The palm presses a dispenser's handle on this cover with up to 30 N, and the fingers turn it to unscrew the piston mount beneath (300 N·mm). It also guards the calibration: a user must be able to open it to reach a red key, and the opening must never close again. Heights are from the handle's top face, which is Ø43.2. The mount is Ø37.8 up to 10.5 mm, with two catches, each 8 mm wide, at Ø39 from 2 mm up, and six dogs, 3.6 × 2 mm, standing to 12.3 mm on a 13.4 mm radius. The key's plate, 17.1 mm over its corners, is flush at 10.5 mm and must be kept down; its 8 × 1.4 mm tab rises to 13.1 mm. Steam at 121 °C, 20,000 a year.

Opening once and for good calls for a seam that tears. Grooves from above and below leave a web of about 0.35 mm on a 19 mm circle, wide enough for the key to come out. The palm's 30 N shears this web at only about 1.4 MPa. Under the disc a small ring stands 0.2 mm above the key; it keeps the key down and props the disc when pressed hard.

The remaining load goes through a larger ring, about 13 mm in radius, that rests on the mount. Six notches in it, 2.4 mm wide, take the dogs, so turning the cap turns the mount.

An inner bead, 0.55 mm high, snaps under the two catches with 0.3 mm of overlap. It is shallow enough to strip off the moulding core without slides, which PP allows. The cap is Ø43.6, close to the handle's top, with walls of about 2 mm and a slightly domed roof at 15.5 mm.

The model, in FreeCAD:

```python
"""Top cap."""

import math

import FreeCAD as App
import Part
from FreeCAD import Vector

WALL = 2
PLAY = 0.2  # a side, between mouldings
DRAFT_ANGLE = 0.7
MOUNT_D = 37.8
MOUNT_Z = 2
MOUNT_TOP = 10.5
CAP_D, CAP_H, BREAK_D = 43.6, 15.5, 19
CAP_BORE, CAP_BEAD, CAP_CATCH, DOGS, DOG_W = 39.5, 0.55, 0.3, 6, 2

Z = Vector(0, 0, 1)


def turned(*corners, rounds=()):
    """A solid round z from (radius, z) corners; rounds: (corner's index, radius)."""
    points = [Vector(x, 0, z) for x, z in corners]
    ends = [(p, p) for p in points]  # where the outline reaches and leaves each corner
    arcs = {}
    for index, radius in rounds:
        p = points[index]
        back = (points[index - 1] - p).normalize()
        ahead = (points[(index + 1) % len(points)] - p).normalize()
        half = back.getAngle(ahead) / 2
        start = p + back * (radius / math.tan(half))
        end = p + ahead * (radius / math.tan(half))
        middle = p + (back + ahead).normalize() * (radius / math.sin(half) - radius)
        ends[index] = (start, end)
        arcs[index] = Part.Arc(start, middle, end).toShape()

    edges = []
    for i in range(len(points)):
        edges.append(Part.LineSegment(ends[i - 1][1], ends[i][0]).toShape())
        if i in arcs:
            edges.append(arcs[i])
    return Part.Face(Part.Wire(edges)).revolve(Vector(0, 0, 0), Z, 360)


def rib(xs, ys, root, tip):
    """A flat rib or core with draft, xs by ys at its root."""
    inset = (tip - root) * math.tan(math.radians(DRAFT_ANGLE))
    sections = []
    for z, d in ((root, 0), (tip, inset)):
        x0, x1 = min(xs) + d, max(xs) - d
        y0, y1 = min(ys) + d, max(ys) - d
        sections.append(Part.makePolygon([Vector(x0, y0, z), Vector(x1, y0, z), Vector(x1, y1, z),
                                          Vector(x0, y1, z), Vector(x0, y0, z)]))
    return Part.makeLoft(sections, True, True)


r, room, bead, seam = CAP_D / 2, CAP_BORE / 2, MOUNT_Z - CAP_CATCH, BREAK_D / 2
cap = turned((room + 0.3, 0.3), (r - 0.4, 0.3), (r, 1), (r - 0.2, 6), (r - 1.2, CAP_H - 1.3), (8, CAP_H - 0.1), (0, CAP_H), (0, CAP_H - WALL),
             (12, CAP_H - WALL - 0.3), (12.1, MOUNT_TOP), (13.5, MOUNT_TOP), (13.6, CAP_H - WALL - 0.4), (MOUNT_D / 2, CAP_H - WALL - 0.8),
             (MOUNT_D / 2 + 0.1, MOUNT_TOP - 4), (room, MOUNT_Z + 2), (room, bead + CAP_BEAD), (room - CAP_BEAD, bead),
             rounds=[(4, 2.5), (3, 30), (5, 60)])
keeper = turned((4.7, CAP_H - 1), (4.8, MOUNT_TOP + PLAY), (5.8, MOUNT_TOP + PLAY), (5.9, CAP_H - 1))  # keeps the key down
cap = cap.fuse(keeper).removeSplitter()

gap = rib((-1.5, 1.5), (-DOG_W / 2 - PLAY, DOG_W / 2 + PLAY), MOUNT_TOP, CAP_H - WALL - 0.5).translated(Vector(13, 0, 0))
for i in range(DOGS):
    cap = cap.cut(gap.rotated(Vector(0, 0, 0), Z, i * 360 / DOGS))

# the disc tears out along this seam, and bares the red key for good
for root, tip, half in ((CAP_H, CAP_H - 0.55, 0.3), (CAP_H - WALL - 0.5, CAP_H - 0.9, 0.7)):
    cap = cap.cut(turned((seam - half, root), (seam + half, root), (seam + half / 2, tip), (seam - half / 2, tip)))

# countersunk hole
top = Vector(-3.2, 0, CAP_H)
cap = cap.cut(Part.makeCylinder(0.6, 3, top, -Z))
cap = cap.cut(Part.makeCone(1, 0, 1 / math.tan(math.radians(82 / 2)), top, -Z))

result = cap
Part.show(result)
```
